Front half of a webcam's barrel. It carries the camera module. Datum: barrel's middle, x along the lens, z up, mm.
- Rear half meets it at x 0: outline 66 x 32, oval in section, 11.4 deep. It has sockets 4.25 wide and 1 deep at y ±25, and 2 x 8 tapping screws from behind.
- Camera board: front face x -2; 2 x 6 tapping screws at y ±17. Lens mount 14 across, to x 9.5.
- Microphone: front x 0.7, facing a 2.2 hole at y -15.2, z -8.7.
- Neck from below: 7.5 round, with a 5 mm square waist at z -13.68 to -11.92.
- Face trim: 30.4 disc on the lens axis, a 22.4 band from it to the top and a 7.6 lobe round the microphone hole; its back lies 0.37 under the barrel's skin.
- End covers: ovals 20.4 x 29.6 x 1.5, flush at y ±33, with skirts 17 x 26.2, 1.4 long.
- 10 N push on the front at y 20.
- 6,000 a year, indoors.

The camera board, with lens and microphone, hangs on this half, so the rear one can come off without disturbing the focus. It is an ABS moulding with 1.6 mm walls, parted at the seam and drawn along the lens axis, and every post points that way.

Two posts end at x -2 for the board. Two more end at x -1 and enter the rear half's sockets, so they line up the seam as well as take its screws.

The lens looks through a 14.6 mm hole. A tube leads sound to 0.4 mm from the microphone.

At the bottom, a shelf with half of a 5.16 mm square opening keys the neck's waist.

The trim lies in a recess 0.4 mm deep with 0.15 mm of play round its edge, leaving 1.2 mm of wall. A ledge inside each end seats the covers and centres their skirts.

The model, in FreeCAD:

```python
"""Front shell."""

import FreeCAD as App
import Part
from FreeCAD import Vector
from math import radians, tan

DRAFT = 0.6  # degrees, on the deep moulded walls
LEAN = tan(radians(DRAFT))
FAR = 100  # a cut that runs right through
LEAD_IN = 0.3
PILOT = {1.4: 1.1, 1.7: 1.3, 2: 1.6, 2.2: 1.7}  # cored holes for tapping screws
STEM_D = 7.5
NECK_RISE = 26
WAIST = 5
WAIST_Z = 12.4
WAIST_H = 1.6
WAIST_PLAY = 0.08
BARREL_A, BARREL_B, BARREL_HALF, SHELL_WALL = 11.4, 16, 33, 1.6
END_RIM = 1.1
END_BREAK = 0.4
DISC_T = 1.5
SEAT_W = 1.7
SEAT_T = 1.4
BEZEL_R = 15.2
STRAP_HALF = 11.2
BEZEL_SINK = 0.4
BEZEL_PLAY = 0.15
LOBE_AT, LOBE_R, MIC_HOLE = (-15.2, -8.7), 3.8, 2.2
SNOUT_BORE = (14.6, 12.5)
SHELL_SCREW_Y = 25
MODULE_SCREW_Y = 17
SHELL_BOSS_D = 4
SPIGOT = 1
SHELF_HALF = 6
MIC = (4, 2.7)
MIC_GAP = 0.4
MODULE_X = -2

X = Vector(1, 0, 0)


def patch(x, y0, y1, z0, z1):
    """A rectangular wire at that x."""
    return Part.makePolygon([Vector(x, y0, z0), Vector(x, y1, z0), Vector(x, y1, z1), Vector(x, y0, z1), Vector(x, y0, z0)])


def mouths(x, d, places):
    """Lead-in chamfers for holes that begin at that x and run along +x."""
    return [Part.makeCone(d / 2 + LEAD_IN, d / 2 - LEAD_IN, 2 * LEAD_IN, Vector(x, y, z), X) for y, z in places]


def oval(inset, y=0):
    """The barrel's section, so much inside its skin."""
    ellipse = Part.Ellipse(Vector(0, y, BARREL_B - inset), Vector(BARREL_A - inset, y, 0), Vector(0, y, 0))
    return Part.Wire([ellipse.toShape()])


def barrel(inset, y0, y1):
    """The barrel from y0 to y1, so much inside its skin."""
    return Part.Face(oval(inset, y0)).extrude(Vector(0, y1 - y0, 0))


def plan(half, lean):
    """The barrel seen from above, in front of its seam: so long at the seam, its ends leaning in."""
    points = [(0, -half), (FAR, -half + FAR * lean), (FAR, half - FAR * lean), (0, half), (0, -half)]
    outline = Part.makePolygon([Vector(x, y, -FAR) for x, y in points])
    return Part.Face(outline).extrude(Vector(0, 0, 2 * FAR))


def neck_notch(r=STEM_D / 2 + WAIST_PLAY):
    return Part.makeCylinder(r, FAR, Vector(0, 0, WAIST_Z - NECK_RISE - FAR))


def shell_half():
    """What both shells share, as the front one."""
    seat, shelf = BARREL_HALF - DISC_T - BARREL_A * LEAN, WAIST_Z + WAIST_H - NECK_RISE - STEM_D / 2 * LEAN
    room = barrel(SHELL_WALL, -BARREL_HALF, BARREL_HALF).common(plan(seat - SEAT_T, LEAN))
    # Shelf that keys the neck
    grow = BARREL_A * LEAN
    room = room.cut(Part.makeLoft([
        patch(0, -SHELF_HALF, SHELF_HALF, -BARREL_B, shelf),
        patch(BARREL_A, -SHELF_HALF - grow, SHELF_HALF + grow, -BARREL_B - grow, shelf + grow),
    ], True, True))
    ends = barrel(END_RIM, -FAR, FAR).cut(plan(seat, -LEAN))

    shell = barrel(0, END_BREAK - BARREL_HALF, BARREL_HALF - END_BREAK)
    for side in (1, -1):
        shell = shell.fuse(Part.makeLoft([oval(0, side * (BARREL_HALF - END_BREAK)), oval(END_BREAK, side * BARREL_HALF)], True, True))
    shell = shell.removeSplitter().common(plan(BARREL_HALF, LEAN))
    shell = shell.cut(room).cut(ends)
    for side in (1, -1):
        shell = shell.cut(barrel(END_RIM + SEAT_W, side * (seat - 2 * SEAT_T), side * FAR))
    shell = shell.cut(neck_notch())
    width = WAIST + 2 * WAIST_PLAY
    shell = shell.cut(Part.makeBox(width, width, 2 * WAIST_H, Vector(-width / 2, -width / 2, WAIST_Z - NECK_RISE)))
    return shell.removeSplitter()


def bosses(x, d, places):
    """Drafted posts from the plane at x to the front shell's wall."""
    length = BARREL_A - x
    inside = barrel(SHELL_WALL - 0.3, -FAR, FAR)
    return [Part.makeCone(d / 2, d / 2 + length * LEAN, length, Vector(x, y, z), X).common(inside) for y, z in places]


def cores(x, d, length, places):
    """Drafted holes from the plane at x, narrowing along +x."""
    return [Part.makeCone(d / 2, d / 2 - length * LEAN, length, Vector(x, y, z), X) for y, z in places]


def bezel(play, height):
    disc = Part.makeCylinder(BEZEL_R + play, height, Vector(0, 0, 0), X)
    strap = Part.makeBox(height, 2 * (STRAP_HALF + play), BARREL_B + 2, Vector(0, -STRAP_HALF - play, 0))
    lobe = Part.makeCylinder(LOBE_R + play, height, Vector(0, *LOBE_AT), X)
    return disc.fuse(strap).fuse(lobe).removeSplitter()


SHELL_SCREWS = [(side * SHELL_SCREW_Y, 0) for side in (1, -1)]
MODULE_SCREWS = [(side * MODULE_SCREW_Y, 0) for side in (1, -1)]

recess = bezel(BEZEL_PLAY, BARREL_A + 1).cut(barrel(BEZEL_SINK, -FAR, FAR))
shell = shell_half().cut(recess)
shell = shell.cut(Part.makeCylinder(SNOUT_BORE[0] / 2, FAR, Vector(0, 0, 0), X))
# A sound tube leads to the microphone
shell = shell.fuse(bosses(MODULE_X + MIC[1] + MIC_GAP, MIC_HOLE + 1.8, [LOBE_AT])).removeSplitter()
shell = shell.cut(cores(0, MIC_HOLE, BARREL_A, [LOBE_AT]))
# Posts for the rear shell and for the camera board
for x, places in ((-SPIGOT, SHELL_SCREWS), (MODULE_X, MODULE_SCREWS)):
    shell = shell.fuse(bosses(x, SHELL_BOSS_D, places)).removeSplitter()
    shell = shell.cut(cores(x, PILOT[2] + 0.1, BARREL_A - SHELL_WALL - x, places))
    shell = shell.cut(mouths(x, PILOT[2], places))

result = shell.removeSplitter()
Part.show(result)
```
